- Hull of a 2.8 kg throwable tracked robot; everything is fixed to it. 200 a year.
- Datum: middle of the front axle; y rearward, z up.
- Four wheel carriers on the side faces, x ±59, at y 0 and 140.2. Each has a 27 mm spigot 6.4 long, a 40 mm flange and four M3 screws on a 34 mm circle.
- Three 22 mm gear motors lie across it, axes at z −13 and y 18.2, 126.1 and 154.3. Their feet stand at z −20.5.
- A battery of 80 x 69 x 18.6 lies between the first two motors, under a deck at z −4.
- A lid seals at z 17.4. A front panel seals against y −20.1, above z −17.5.
- A 12 mm power button (x 0, z 7.5) and two M6 x 0.75 vents (x ±19.5, z −3.5) seal on the rear wall, at y 174.5.
- The floor is at z −57; the wheels give 21 mm in a landing.
- Loads: 4 kN upward on one wheel, 26 mm outside the side face; 3.7 kN from a stone under the battery.
- IP67, salt water.

The worst loads enter at four small places, so the metal should be thick there and thin elsewhere. Milling from solid 7075 allows that without a tool, which suits 200 a year. Hard anodising protects it from salt.

The flanks are cut back to 2.5 mm walls. Round each wheel carrier a pad of the full 7.5 mm stays, which holds the spigot along almost its whole length. A rim of the same width stays along the top for the lid's screws and seal.

The belly lies at z −29. With the wheels folded by 21 mm it is still 7 mm off the floor. It is 3.5 mm thick under the cells, against stones, and 2 mm in the troughs under the motors. Between them the floor stands up to z −20.5 as ribs, which take the motors' feet.

Four posts left in the side walls carry the deck. The bay's 5.5 mm corners let a stout cutter reach the bottom.

The model, in build123d:

```python
"""Chassis tub."""

import math
from build123d import *

def stepped(*steps, start=0.0, bore=False):
    """The (radius, z) corners of a turned outline. A step is diameter, length and the chamfers at its two ends."""
    points, z, way = [], start, 1 if bore else -1
    for d, length, first, last in steps:
        r, end = d / 2, z + length
        points += [(r + way * first, z), (r, z + first)] if first else [(r, z)]
        points += [(r, end - last), (r + way * last, end)] if last else [(r, end)]
        z = end
    return points


def polar(radius, count, first=0):
    return [(radius * math.cos(a), radius * math.sin(a)) for a in (math.radians(first + 360 * k / count) for k in range(count))]


SIDES = (1, -1)  # left, right
THREAD = {2: 0.4, 2.5: 0.45, 3: 0.5, 4: 0.7, 5: 0.8, 6: 1.0}  # ISO coarse pitches
CLEAR = {2: 2.4, 2.5: 2.9, 3: 3.4, 4: 4.5}  # ISO 273 clearance holes
CORD_ROOM = 1.15
CORD_GROOVE = 1.9
DOWEL_D, DOWEL_L, DOWEL_SLIP = 3, 8, 3.02  # ISO 2338 m6: pressed into one piece, and a slip fit in the other
RIM_R = 50.5
PEGS = 15
LINKS = 28
PITCH_R = RIM_R + 1
PITCH = 2 * math.pi * PITCH_R / PEGS
WHEELBASE = (LINKS - PEGS) / 2 * PITCH
MOTOR_Z = -13
MODULE = 0.8
PINION_TEETH = 17
DRIVE_TEETH = 31
FLIP_TEETH = 39
DRIVE_FACE = 38
FLIP_FACE = 25.5
DRIVE_OFFSET, FLIP_Y = (math.sqrt((MODULE * (PINION_TEETH + teeth) / 2) ** 2 - MOTOR_Z**2) for teeth in (DRIVE_TEETH, FLIP_TEETH))
MOTOR_Y = {s: WHEELBASE - s * DRIVE_OFFSET for s in SIDES}
MOTOR_FACES = [*[(s, DRIVE_FACE, MOTOR_Y[s]) for s in SIDES], (-1, FLIP_FACE, FLIP_Y)]  # side, how far out, y
FOOT_LINE = 14
FOOT_W = 6
FOOT_DROP = 7.5
FOOT_OUT = FOOT_LINE + FOOT_W / 2
MOUNT_DOWEL = -3
MOUNT_SCREW = -8.5
SUPPORT_SCREW = 21.8
CLAMPS = [*[(-s * 12, MOTOR_Y[s]) for s in SIDES], (18.5, FLIP_Y)]
HALF_W = 59
NOSE = -33
TOP = 17.4
SEAM = -17.5
BOTTOM = -29
CHIN = 6.5
CORNER_R = 1
TAIL, WALL, FLOOR, BAY_X, BAY_R = 179.5, 2.5, -27, 51.5, 5.5
CELL_FLOOR = BOTTOM + 3.5  # the belly is thicker under the cells, against stones
PANEL_T = 12.9
BULKHEAD = NOSE + PANEL_T
BAY_FRONT, BAY_REAR = BULKHEAD + WALL, TAIL - HALF_W + BAY_X
STERN, NICHE_W = BAY_REAR + WALL, 24  # the rear wall, and the gap in the rim that guards the button
RAIL_Z, RIM_Z = MOTOR_Z - FOOT_DROP, 9.2  # floor ribs and the rim that takes the lid screws
TROUGH = FOOT_LINE - FOOT_W / 2
CELL_BAY = (FLIP_Y + FOOT_OUT, MOTOR_Y[1] - FOOT_OUT)
FLOOR_BAYS = [(BAY_FRONT, FLIP_Y - FOOT_OUT), *[(y - TROUGH, y + TROUGH) for _, y in CLAMPS]]
CHIN_SCREWS = [(s * x, NOSE + 2) for x in (23.5, 55.5) for s in SIDES]
NOTCH_W, NOTCH_Z = 4.4, -19.3
PANEL_SCREWS = [(s * 19.5, -3.5) for s in SIDES]  # a straight driver reaches them through the vents' holes in the stern
PANEL_DOWELS, MULLION_W = [(s * 44, 12) for s in SIDES], 8
BUTTON_Z, BUTTON_HOLE, BUTTON_GLAND, VENT_THREAD = 7.5, 12.2, (12 + 2 * CORD_GROOVE, CORD_ROOM), (6, 0.75)  # in the rear wall
SCREW_LINE = 4.2
RIM_SCREWS = [*[(s * (BAY_X + SCREW_LINE), -16.5 + 45 * k) for s in SIDES for k in range(5)], *[(s * 21.5, BAY_REAR + SCREW_LINE) for s in SIDES]]
FLANGE_D = 40
SPIGOT_D = 27
SEAT_EDGE = 0.8
BOLTS = polar(17, 4, 45)
POCKET_R = 3.2
MIC_AT = (19.7, 3)
MIC_WAY = 4.5
CELL_D = 18.6
PAD_GAP = 1.45
PACK_Y, PACK_Z = sum(CELL_BAY) / 2, CELL_FLOOR + PAD_GAP
DECK_Z = PACK_Z + CELL_D + PAD_GAP
DECK_SCREWS, POST_R = [(a * 47.3, b * 16) for a in SIDES for b in SIDES], 4.3  # the posts are part of the tub's walls
BRIDGE_SCREWS = [(x, FLIP_Y - FOOT_LINE) for x in (-4, 38)]


def half_section(outside, inside=None):
    """What is revolved about z: between a turned outline and a bore, or the axis."""
    inside = inside or [(0, outside[0][1]), (0, outside[-1][1])]
    with BuildSketch(Plane.XZ) as section:
        Polygon(*outside, *inside[::-1], align=None)
    return section.sketch


def tapped(d, depth):
    """A blind tapped hole down from z = 0, with the core hole that runs on under the thread."""
    core, end = (d - THREAD[d]) / 2, depth + 1.6 * THREAD[d]
    with BuildPart() as hole:
        revolve(half_section([(core, -end), (core, -depth), (d / 2, -depth), (d / 2, 0)]), Axis.Z)
    return hole.part


def dowel_hole(depth):
    """A blind reamed hole down from z = 0, with the drilled hole that runs on under it."""
    with BuildPart() as hole:
        revolve(half_section(stepped((DOWEL_D - 0.2, 0.6, 0, 0), (DOWEL_D, depth, 0, 0), start=-depth - 0.6)), Axis.Z)
    return hole.part


def bay_outline(front=BAY_FRONT, rear=BAY_REAR, grow=0.0):
    with BuildSketch() as outline:
        with Locations((0, (front + rear) / 2)):
            RectangleRounded(2 * (BAY_X + grow), rear - front + 2 * grow, BAY_R + grow)
    return outline.sketch


def round_posts(front=BAY_FRONT, rear=BAY_REAR):
    """A bay with the deck's four posts left standing in its walls"""
    with BuildSketch() as outline:
        add(bay_outline(front, rear))
        with Locations(*[(x, PACK_Y + y) for x, y in DECK_SCREWS]):
            Circle(POST_R, mode=Mode.SUBTRACT)
        fillet([v for v in outline.vertices() if abs(v.X) > BAY_X - 0.01 and abs(v.Y - PACK_Y) < DECK_SCREWS[0][1] + POST_R], BAY_R)
    return outline.sketch


def plan_outline(inset=0.0):
    """The chassis seen from above."""
    with BuildSketch() as outline:
        with Locations((0, (NOSE + TAIL) / 2)):
            RectangleRounded(2 * (HALF_W - inset), TAIL - NOSE, CORNER_R)
    return outline.sketch


def bulkhead_windows():
    """The openings behind the camera and the lamps, in x and z; the panel's screws go through the bars between them"""
    bar, reach, top = PANEL_SCREWS[0][0], 46, 9
    with BuildSketch() as outline:
        with Locations((0, top)):
            RectangleRounded(2 * bar - MULLION_W, 23.5, POCKET_R, align=(Align.CENTER, Align.MAX))
        with Locations(*[(s * (bar + MULLION_W / 2 + reach) / 2, top) for s in SIDES]):
            RectangleRounded(reach - bar - MULLION_W / 2, 18.5, POCKET_R, align=(Align.CENTER, Align.MAX))
    return outline.sketch


def flank_recess():
    """What is milled off each side between rim and axle pads, in y and z"""
    with BuildSketch() as outline:
        with Locations((BAY_FRONT + 1, RIM_Z)):
            Rectangle(TAIL - BAY_FRONT + 8, RIM_Z - BOTTOM + 8, align=(Align.MIN, Align.MAX))
        with Locations((0, 0), (WHEELBASE, 0)):
            Circle(FLANGE_D / 2, mode=Mode.SUBTRACT)
        corners = [v for v in outline.vertices() if BOTTOM < v.Y and v.X < TAIL and abs(v.Y) > 1]
        fillet(corners, BAY_R)
    return outline.sketch


def stern_recess():
    """What is milled off the rear under the rim, in x and z"""
    with BuildSketch() as outline:
        with Locations((0, RIM_Z)):
            Rectangle(2 * HALF_W + 12, RIM_Z - BOTTOM + 6, align=(Align.CENTER, Align.MAX))
            Rectangle(NICHE_W, TOP - RIM_Z + 6, align=(Align.CENTER, Align.MIN))
    return outline.sketch


FOOT_SCREWS = [*[(s * (x + MOUNT_SCREW), y + b * FOOT_LINE) for s, x, y in MOTOR_FACES for b in SIDES], *[(-FLIP_FACE - SUPPORT_SCREW, FLIP_Y + b * FOOT_LINE) for b in SIDES]]
FOOT_DOWELS = [(s * (x + MOUNT_DOWEL), y + b * FOOT_LINE) for s, x, y in MOTOR_FACES for b in SIDES]
CLAMP_SCREWS = [(x, y + b * FOOT_LINE) for x, y in CLAMPS for b in SIDES]
RAIL_SCREWS = FOOT_SCREWS + CLAMP_SCREWS + BRIDGE_SCREWS
TAP_DEPTH = {"lid": 6.2, "rail": 5.8, "post": 6, "flange": 5.3, "panel": 8.6, "chin": 5, "bezel": 3.1, "camera": 3.7, "port": 4.8, "radio": 4.3, "mast": 4.2, "axle": 7.7, "motor": 4}

with BuildPart() as tub:
    extrude(Plane.XY.offset(BOTTOM) * plan_outline(), TOP - BOTTOM)
    with BuildSketch(Plane.YZ):  # the step for the front panel, and the sloping chin
        Polygon((NOSE, SEAM), (BULKHEAD, SEAM), (BULKHEAD, TOP), (NOSE, TOP), align=None)
        Polygon((NOSE, BOTTOM), (NOSE + CHIN, BOTTOM), (NOSE, BOTTOM + CHIN), align=None)
    extrude(amount=HALF_W, both=True, mode=Mode.SUBTRACT)
    extrude(Plane.XY.offset(TOP) * bay_outline(), DECK_Z - TOP, mode=Mode.SUBTRACT)
    extrude(Plane.XY.offset(RAIL_Z) * round_posts(), DECK_Z - RAIL_Z, (0, 0, 1), mode=Mode.SUBTRACT)
    extrude(Plane.XY.offset(CELL_FLOOR) * round_posts(*CELL_BAY), RAIL_Z - CELL_FLOOR, (0, 0, 1), mode=Mode.SUBTRACT)
    for bay in FLOOR_BAYS:
        extrude(Plane.XY.offset(RAIL_Z) * bay_outline(*bay), FLOOR - RAIL_Z, mode=Mode.SUBTRACT)
    extrude(Plane.XZ.offset(-BULKHEAD) * bulkhead_windows(), WALL, (0, 1, 0), mode=Mode.SUBTRACT)
    with BuildSketch(Plane.XZ.offset(-BULKHEAD)):
        for places, d in ((PANEL_SCREWS, CLEAR[4]), (PANEL_DOWELS, DOWEL_SLIP), ([MIC_AT], MIC_WAY)):
            with Locations(*places):
                Circle(d / 2)
    extrude(amount=-WALL, mode=Mode.SUBTRACT)
    extrude(Plane.XZ.offset(-TAIL) * stern_recess(), TAIL - STERN, (0, -1, 0), mode=Mode.SUBTRACT)
    with Locations(Location((0, STERN, BUTTON_Z), (-90, 0, 0))):
        CounterBoreHole(BUTTON_HOLE / 2, BUTTON_GLAND[0] / 2, BUTTON_GLAND[1], WALL)
    with BuildSketch(Plane.XZ.offset(-STERN)):
        with Locations(*PANEL_SCREWS):
            Circle(VENT_THREAD[0] / 2)
    extrude(amount=WALL, mode=Mode.SUBTRACT)
    with BuildSketch(Plane.XY.offset(NOTCH_Z)):
        with Locations(*[(x, y - 2) for x, y in CHIN_SCREWS]):
            SlotCenterToCenter(4, NOTCH_W, rotation=90)
    extrude(amount=BOTTOM - NOTCH_Z, mode=Mode.SUBTRACT)
    with Locations(*[(x, y, SEAM) for x, y in CHIN_SCREWS]):
        Hole(CLEAR[2] / 2, SEAM - NOTCH_Z)
    seat = revolve(half_section(stepped((SPIGOT_D, HALF_W - BAY_X + 0.5, 0, SEAT_EDGE), start=BAY_X - HALF_W - 0.5, bore=True)), Axis.Z, mode=Mode.PRIVATE)
    for s in SIDES:
        extrude(Plane.YZ.offset(s * HALF_W) * flank_recess(), HALF_W - BAY_X - WALL, (-s, 0, 0), mode=Mode.SUBTRACT)
        with Locations(*[Plane((s * HALF_W, y, 0), (0, s, 0), (s, 0, 0)) for y in (0, WHEELBASE)]):
            add(seat, mode=Mode.SUBTRACT)
            with Locations(*BOLTS):
                add(tapped(3, TAP_DEPTH["flange"]), mode=Mode.SUBTRACT)
    with Locations(*[(x, y, TOP) for x, y in RIM_SCREWS]):
        add(tapped(2.5, TAP_DEPTH["lid"]), mode=Mode.SUBTRACT)
    with Locations(*[(x, PACK_Y + y, DECK_Z) for x, y in DECK_SCREWS]):
        add(tapped(2.5, TAP_DEPTH["post"]), mode=Mode.SUBTRACT)
    with Locations(*[(x, y, RAIL_Z) for x, y in FOOT_DOWELS]):
        add(dowel_hole(DOWEL_L / 2), mode=Mode.SUBTRACT)
    with Locations(*[(x, y, RAIL_Z) for x, y in RAIL_SCREWS]):
        add(tapped(3, TAP_DEPTH["rail"]), mode=Mode.SUBTRACT)

result = tub.part
```
